The air outlet on top of a fan coil is a rectangular collar: two long walls and, at each end, this piece. Datum: the middle of the end wall's outer face on the top plate; x along the wall, y inward, z up.

- Long walls: 0.8 mm sheet, outer faces at x = ±78.5, ending 1.6 mm inside the datum face. Their foot bends rise 1.6 mm above the plate.
- Plate screws: 4.2 mm, at x = ±40, y = −9.
- A duct, 160 mm wide inside, slips at least 15 mm down over the collar. Its 4.2 mm tapping screws bite at x = ±51.25, z = 12.
- The corners must be closed without screws inside the duct.
- The duct carries its own weight; knocks during fitting are the main load.
- 8,000 a year, in damp air.

Closing the corners without screws decides the shape. The upright has a tab at each end that laps 18.4 mm along the outside of a long wall. The tabs' inner faces are 157 mm apart, exactly over the walls, and their outer faces are 158.6 mm apart, which leaves 0.7 mm a side in the duct.

It is one blank of 0.8 mm galvanised DX51D, laser cut and folded on a press brake. The upright is 20 mm high, which leaves the duct 19.2 mm of overlap above the foot. The foot turns outward by 18 mm, so its two 4.8 mm screw holes lie in the middle of it and stay reachable from above.

The tabs start 3 mm above the plate and so clear the long walls' foot bends by 1.4 mm. Two 3.2 mm holes in the upright take the duct's screws.

CAD program (OpenSCAD, mm):

```openscad
// End angle.

$fn = 96;

SKIN = 0.8;
RIM = 18;
PILOT = 3.2;
CLEAR = 4.8;
DUCT_Y0 = 18;
DUCT_Y1 = 175;
DUCT_H = 20;
DUCT_TAB = 20;
DUCT_HOLE_PITCH = 102.5;
DUCT_END_PITCH = 80;
DUCT_HOLE_Z = 12;

eps = 0.01;

function spaced(middle, pitch, count) =
    [for (i = [0 : count - 1]) middle + (i - (count - 1) / 2) * pitch];

DUCT_SCREW_Y = spaced(0, DUCT_END_PITCH, 2);

function arc(c, r, from, to, steps = 24) =
    [for (i = [0 : steps])
        let (a = from + (to - from) * i / steps)
        [c + r * cos(a), c + r * sin(a)]];

// A square bend and its flange. The outer corner is the origin; x points into the parent,
// which the bend enters by eps.
module flange(run, length, t) {
    linear_extrude(run)
        polygon(concat(
            [[0, length]],
            arc(2 * t, 2 * t, 180, 270),
            [[2 * t + eps, 0], [2 * t + eps, t]],
            arc(2 * t, t, 270, 180),
            [[t, length]]
        ));
}

// An angle of the outlet flange along x: its upright's outer face on y = 0, its foot toward -y.
module duct_angle(half, screws, holes) {
    difference() {
        union() {
            // upright
            translate([0, SKIN, 0])
                rotate([90, 0, 0])
                    linear_extrude(SKIN)
                        difference() {
                            translate([-half, 2 * SKIN])
                                square([2 * half, DUCT_H - 2 * SKIN]);
                            for (x = holes)
                                translate([x, DUCT_HOLE_Z])
                                    circle(d = PILOT);
                        }

            // foot
            translate([1 - half, SKIN, 0])
                rotate([180, -90, 0])
                    flange(2 * (half - 1), RIM + SKIN, SKIN);
        }

        // clearance
        for (x = screws)
            translate([x, -RIM / 2, -SKIN])
                cylinder(d = CLEAR, h = 3 * SKIN);
    }
}

half = (DUCT_Y1 - DUCT_Y0) / 2 + SKIN;

// tabs that wrap round the long angles
module tab() {
    translate([-half, 0, 3])
        flange(DUCT_H - 3, DUCT_TAB, SKIN);
}

union() {
    duct_angle(half - 2 * SKIN, DUCT_SCREW_Y, spaced(0, DUCT_HOLE_PITCH, 2));
    tab();
    mirror([1, 0, 0]) tab();
}
```
